The swivelling front wheel of a cleaning robot needs an upright pivot between its acetal fork and the chassis.

- Socket in the chassis: 4.2 mm bore, 12 mm long, open at both ends, with at least 5 mm of room above. Its lower mouth is the datum, and flares to 5 mm over the lowest 0.7 mm as a lead-in.
- The fork's top face is 0.8 mm below the datum, with a hole of 3.96 mm, 8.2 mm deep.
- The fork turns endlessly.
- Load: 15 N upward, 8 mm off the pivot's axis. When the wheel meets a door sill, 20 N also push sideways, 28 mm below the datum.
- It must stay in when the robot is lifted, yet the user pulls it out by hand to remove hair.
- Wet floors. One per robot, 100,000 robots a year.

The sill decides the strength. Bending at the socket's mouth is 20 × 28 + 15 × 8 = 680 N·mm. On a 4 mm pin, with a section modulus of 6.3 mm³, that is 108 MPa, well within cold-headed steel. So 4 mm is enough, and it turns in the 4.2 mm socket.

Cold heading suits a small pin with a collar at this volume. The material is C10C, zinc plated against damp.

The collar is 7 mm across and 0.8 mm thick, and fills the gap between fork and chassis. It carries the upward load, so the fork's top doesn't rub. Below it, 7.7 mm of stem are knurled and pressed into the fork.

A groove of 3.2 mm diameter lies just above the socket's upper end, 12.6 mm over the datum. A small O-ring in it stands 0.2 mm past the bore all round. It holds the caster's own weight and gives way to a pull. The groove is above the socket, where the stem carries no bending.

The part in CadQuery (millimetres):

```python
"""Caster stem, upright as in use; z = 0 is the floor, and the socket's lower mouth, the datum, is z = 35. Knurled where it is pressed into the fork; its collar bears the robot, and an O-ring in the groove snaps out above the socket."""

import cadquery as cq

CASTER_ROOF = 35
STEM_D = 4
STEM_COLLAR = 7
STEM_Z = (26.5, 49.5)
SOCKET_TOP = 47
STEM_RING, STEM_RING_Z = (3.2, 0.7), SOCKET_TOP + 0.6


def ring_groove(ring, middle):
    return middle - 0.65 * ring[1], middle + 0.65 * ring[1]


FORK_TOP = CASTER_ROOF - 0.8

r, neck, (low, high), (under, over) = STEM_D / 2, STEM_RING[0] / 2, STEM_Z, ring_groove(STEM_RING, STEM_RING_Z)

result = (
    cq.Workplane("XY", origin=(0, 0, low))
    .circle(r)
    .extrude(high - low)
    .faces("<Z or >Z")
    .chamfer(0.3)
    .union(cq.Workplane("XY", origin=(0, 0, FORK_TOP)).circle(STEM_COLLAR / 2).extrude(CASTER_ROOF - FORK_TOP))
    .cut(cq.Workplane("XY", origin=(0, 0, under)).circle(STEM_COLLAR / 2).circle(neck).extrude(over - under))
)
```
